Design the short foot box under a laser cutter's bed. Four are needed per machine, 400 a year: one midway along each side and one at each end.

Measure inward from the cover screw line, in the plane of the frame's underside. Covers rest on the foot there, held from below by two M6 screws 105 mm either side of its middle. On the long sides a frame tube with 6 mm walls lies from 125 to 325 mm in. A levelling stud stands 195 mm in, in a welded steel boss 50 mm across and 45 high, with an 18 mm lock nut below; both should be hidden. At the ends there is no stud, and a tube 100 mm wide starts 167 mm in at the front and 70 mm in at the rear.

Room: 25 mm outward, 515 inward, 404 along the screw line, 90 down. Allow 6.4 kN on the stud. The floor is dusty, and trays roll past.

One box has to serve all four places, so it takes the tightest limits of each. It is 400 mm along the screw line, which leaves 2 mm at each end, and 510 mm deep, from 20 mm outside the screw line to 490 inside.

I cut it from 6.35 mm S235 and fold all four sides down 75 mm. Plate, boss and lock nut together take 69.4 mm, so the nut stays hidden with 5.6 mm to spare. Ears on the flanges close the corners below the bends, apart from a narrow seam, so no separate corner pieces are needed.

The stud stands under the frame tube, but between its side walls, so the plate and the tube's 6 mm floor carry the load to them in bending. The walls' middles are 194 mm apart and the stud is 67 mm from the nearer one, so 6.4 kN gives at most 281 N m. Shared by a strip 150 mm wide of both, lying loose on each other, that is about 150 MPa, against a yield of 235. The boss's ring of 1650 mm² presses on the plate with only about 4 MPa.

The only holes are two of 7.5 mm for the M6 cover screws, wide enough to line up the covers. They end 1.9 mm from the bend, which would pull them out of round, so they are drilled after folding. The steel welds to both frame and boss.

The part in CadQuery (millimetres):

```python
"""Short foot. The origin is the middle of its top face, which lies against the frame's underside, 235 mm inward from the screw line; y points outward and z up."""

import cadquery as cq

HEAVY = 6.35
BEND_RADIUS = {HEAVY: 8}
WIDE = {4: 5.4, 5: 6.4, 6: 7.5}
FOOT_HEIGHT = 75
FOOT_WIDTH = 510
SHORT_FOOT = 400
FOOT_EDGE = 20
SHORT_FOOT_SCREWS = (-105, 105)


def channel(width, length):
    """A sheet along y with both its sides folded down."""
    inside = BEND_RADIUS[HEAVY]
    outer = (
        cq.Workplane("XY", origin=(0, 0, -FOOT_HEIGHT))
        .box(width, length, FOOT_HEIGHT, centered=(True, True, False))
        .edges("|Y and >Z")
        .fillet(inside + HEAVY)
    )
    inner = (
        cq.Workplane("XY", origin=(0, 0, -FOOT_HEIGHT))
        .box(width - 2 * HEAVY, length, FOOT_HEIGHT - HEAVY, centered=(True, True, False))
        .edges("|Y and >Z")
        .fillet(inside)
    )
    return outer.cut(inner)


length = SHORT_FOOT
side_screws = SHORT_FOOT_SCREWS
setback = BEND_RADIUS[HEAVY] + HEAVY

box = channel(length, FOOT_WIDTH - 2 * setback).union(
    channel(FOOT_WIDTH, length - 2 * setback).rotate((0, 0, 0), (0, 0, 1), 90)
)

# ears close the corners, but for the seam
ear_height = FOOT_HEIGHT - BEND_RADIUS[HEAVY] - HEAVY - 1
ears = (
    cq.Workplane("XY", origin=(0, 0, -FOOT_HEIGHT))
    .rarray(length - HEAVY, 1, 2, 1)
    .rect(HEAVY, FOOT_WIDTH)
    .extrude(ear_height)
)
box = box.union(ears)
ears = (
    cq.Workplane("XY", origin=(0, 0, -FOOT_HEIGHT))
    .rarray(1, FOOT_WIDTH - HEAVY, 1, 2)
    .rect(length - 2 * HEAVY - 1, HEAVY)
    .extrude(ear_height)
)
box = box.union(ears)

side = [(x, FOOT_WIDTH / 2 - FOOT_EDGE) for x in side_screws]
result = (
    box.faces(">Z")
    .workplane(origin=(0, 0, 0))
    .pushPoints(side)
    .hole(WIDE[6], HEAVY)
)
```
